A guide roller on a sliding clamp needs an upright stud whose position can be trimmed, so that left and right clamps meet on the machine's centre line. Heights count from the slide's top face.

- The slide is 78 thick, with a 24 mm through bore. There is room for a nut beneath.
- An M8 set screw in the slide bears on the stud 38 below the top face.
- The roller's two bearings have 30 mm bores. Their stack fills 3 to 51, above a loose 3 mm spacer, and must be held down from above.
- Load: 14.5 kN sideways at a height of 27.
- Trim: at least 1 mm either way, set from above with the roller in place.
- The roller is slid in from the side; the stud then comes down through a 42 mm hole in a plate above.
- 120 a year, working among scale and dust.

Turning an eccentric is the simplest trim that can be reached from above. The 30 mm bearing journal stands 1.5 mm off the shank's axis, so half a turn moves the roller by 3 mm. Two 5 mm holes in the head take a face spanner. An M24 thread below the slide clamps the setting, and the set screw keeps it.

The load decides the material. At the slide's face the bending moment is 14.5 kN x 27 mm = 392 N m. On the 24 mm shank that is 288 MPa, beyond mild steel, so I use 42CrMo4.

The head is 38 mm across and 6 thick. It covers the inner ring and still drops through the 42 mm hole. The journal is 50.5 long and starts 0.5 above the slide. At 51, the height of spacer and bearings together, it would be too long: each bearing ring may be 0.12 mm under its nominal width, so the journal's shoulder could seat on the slide while the head still stood 0.24 mm clear of the bearings. At 50.5 the nut pulls the head down onto the stack, and even with the narrowest rings 0.26 mm stays free under the shoulder. The axes lie too close together for two pairs of centres, whose holes would run into each other. So the shank is turned first, then gripped in a chuck 1.5 mm off centre to turn the journal and the head.

The part in FreeCAD (millimetres):

```python
"""Flange stud."""

import FreeCAD as App
import Part
from FreeCAD import Vector

SLIP = 0.02  # g6 journal under a standing inner ring, and g6 shank in the slide
FACE_HOLE = (5, 4)
FACE_HOLES = 24
SHAFT_D = 30
COLLAR_D = 38
SLIDE_Z = (530, 608)
CENTRE_W = 48
SPACER_T = 3
STUD_M, STUD_HEAD, STUD_THREAD, ECCENTRIC = 24, 6, 17, 1.5
SHOULDER_GAP = 0.5  # the journal starts this far above the slide, so that the head seats on the bearings


def half_section(points, x=0):
    """Half of a turned piece. points: (radius, z), around the axis at x."""
    corners = [Vector(x + r, 0, z) for r, z in points]
    return Part.Face(Part.makePolygon(corners + corners[:1]))


def drilled(d, depth, points, along):
    """Holes from the points, in the direction along."""
    return [Part.makeCylinder(d / 2, depth, p, along) for p in points]


grip = SLIDE_Z[1] - SLIDE_Z[0]

journal = SPACER_T + CENTRE_W  # height of its upper end, under the head
top = journal + STUD_HEAD

start, edge = -grip - STUD_THREAD, 1
thread_r, shank_r = STUD_M / 2, (STUD_M - SLIP) / 2
stud = half_section([
    (0, start),
    (thread_r - edge, start),
    (thread_r, start + edge),
    (thread_r, 3 - grip),
    (shank_r, 3 - grip),
    (shank_r, 2 - edge),
    (shank_r - edge, 2),
    (0, 2),
]).revolve(Vector(0, 0, 0), Vector(0, 0, 1), 360)

start, edge = SHOULDER_GAP, 0.5
journal_r, collar_r = (SHAFT_D - SLIP) / 2, COLLAR_D / 2
head = half_section([
    (0, start),
    (journal_r - edge, start),
    (journal_r, start + edge),
    (journal_r, journal),
    (collar_r - edge, journal),
    (collar_r, journal + edge),
    (collar_r, top - edge),
    (collar_r - edge, top),
    (0, top),
], ECCENTRIC).revolve(Vector(ECCENTRIC, 0, 0), Vector(0, 0, 1), 360)

part = stud.fuse(head).removeSplitter()
part = part.cut(drilled(*FACE_HOLE, [Vector(ECCENTRIC, k * FACE_HOLES / 2, top) for k in (-1, 1)], Vector(0, 0, -1)))

result = part
Part.show(result)
```
